Under a helicopter's rotor shaft, this part takes the swashplate's tilt and height and passes them to three members that run up the shaft. Datum: the centre pin.

- A centre bar, 12 mm along the part and 20 mm across, turns on a level 6 mm pin.
- Two rods, 10 mm thick with eyes 14 mm wide, turn on parallel 6 mm pins 26 mm to each side.
- All three pins are shoulder screws that clamp over 30 mm.
- A ring of 84 mm bore surrounds the part. Its two 8 mm pins lie square to the others and reach in to 35.7 mm from the centre. They run in bushes 10 mm outside and 6 mm long.
- Tilt about the centre pin: 11° each way. The ring tilts as far about its own two pins.
- Loads: 1.2 kN on the bar, or 1.9 kN up on one rod and down on the other.
- Make 20 a year.

Everything here has to pass inside an 84 mm ring, so the part is a flat frame with its three members inside it. It is milled from 7075-T6, 16 mm thick and 82 mm long, which leaves 1 mm to the ring at the middle of each end.

The corners of the ends are rounded to 14 mm, as seen from above. With a round of only 1 mm they would stand 41.7 mm from the centre, 0.3 mm from the ring, and touch it when it tilts 11° about its own pins. Seen along the axis of the ring at full tilt, the furthest point of the rounded corners lies 40.83 mm along the part and 6.42 mm across. That is √(40.83² + 6.42²) = 41.33 mm from the centre, which leaves 0.67 mm.

A slot 10.4 mm wide and 70 mm long takes both rods, with 2 mm beyond each eye for the swing. A 26 × 20.2 mm window in its middle takes the bar. The frame is 30 mm wide, to suit the screws.

The window leaves cheeks of only 4.9 mm, and the centre pin's hole crosses them. With 600 N at each ring pin, 38 mm out, that section bends by 22.8 N·m, or about 58 MPa.

The end walls are 6 mm thick at the middle, the length of the ring pins' bushes. Beside the middle the rounded ends let the bushes' rims stand out by up to 0.2 mm, still 0.7 mm from the ring. Round reliefs in the slot's corners let a round cutter finish them. The cross holes are reamed in a jig.

The model, in OpenSCAD:

```openscad
// Rocker.

$fn = 96;

SNUG = 0.02;

LEVER_HIGH = 16;
LEVER_HALF = 15;
PUSH_BAR = [12, 20];
ROD_THICK = 10;
ROD_EYE = 7;
ROD_FOOT = 26;
PIVOT_BUSH = [6, 8, 10];
GIMBAL_BUSH = [8, 10, 6];
GIMBAL_BORE = 84;

function unit(v) = v / norm(v);

// The arc that rounds corner p by r, between its neighbours, counterclockwise.
function round_corner(before, p, after, r) =
    let (
        a = unit(before - p),
        b = unit(after - p),
        half = acos(a * b) / 2,
        centre = p + unit(a + b) * r / sin(half),
        start = atan2(a[0], -a[1]),
        turn = 180 - 2 * half,
        steps = ceil(turn * $fn / 360)
    )
    [for (i = [0 : steps])
        let (t = start + turn * i / steps)
        centre + r * [cos(t), sin(t)]];

// A convex face through corners [x, y, radius], counterclockwise.
module outline(corners) {
    n = len(corners);
    points = [for (c = corners) [c[0], c[1]]];
    polygon([
        for (k = [0 : n - 1])
            each round_corner(points[(k + n - 1) % n], points[k], points[(k + 1) % n], corners[k][2])
    ]);
}

module cross_hole(d, along = [1, 0, 0], length = 200) {
    rotate([along[1] * 90, along[0] * 90, 0])
        cylinder(d = d, h = length, center = true);
}

// It swings on the push bar, and takes the two rods in slots. swing: the room beyond each rod.
module rocking_piece(corners, reach, swing) {
    end = reach + ROD_EYE + swing;
    wide = ROD_THICK + 0.4;
    relief = 4.6;

    difference() {
        linear_extrude(LEVER_HIGH, center = true)
            difference() {
                outline([each corners, for (c = corners) [-c[0], -c[1], c[2]]]);
                square([2 * end - relief, wide], center = true);
                for (side = [-1, 1])
                    hull()
                        for (y = [-1, 1] * (wide - 2) / 2)
                            translate([side * (end - relief / 2), y])
                                circle(d = relief);
                offset(r = 3)
                    square([26 - 2 * 3, PUSH_BAR[1] + 0.2 - 2 * 3], center = true);
            }
        for (x = [-reach, 0, reach])
            translate([x, 0, 0])
                cross_hole(PIVOT_BUSH[0], [0, 1, 0], 2 * LEVER_HALF + 1);
    }
}

end = GIMBAL_BORE / 2 - 1;

difference() {
    // the ends' large rounds clear the tilted ring
    rocking_piece([[end, -8, 14], [end, 8, 14], [35, LEVER_HALF, 4], [-35, LEVER_HALF, 4]], ROD_FOOT, 2);
    cross_hole(GIMBAL_BUSH[1] - SNUG);
}
```
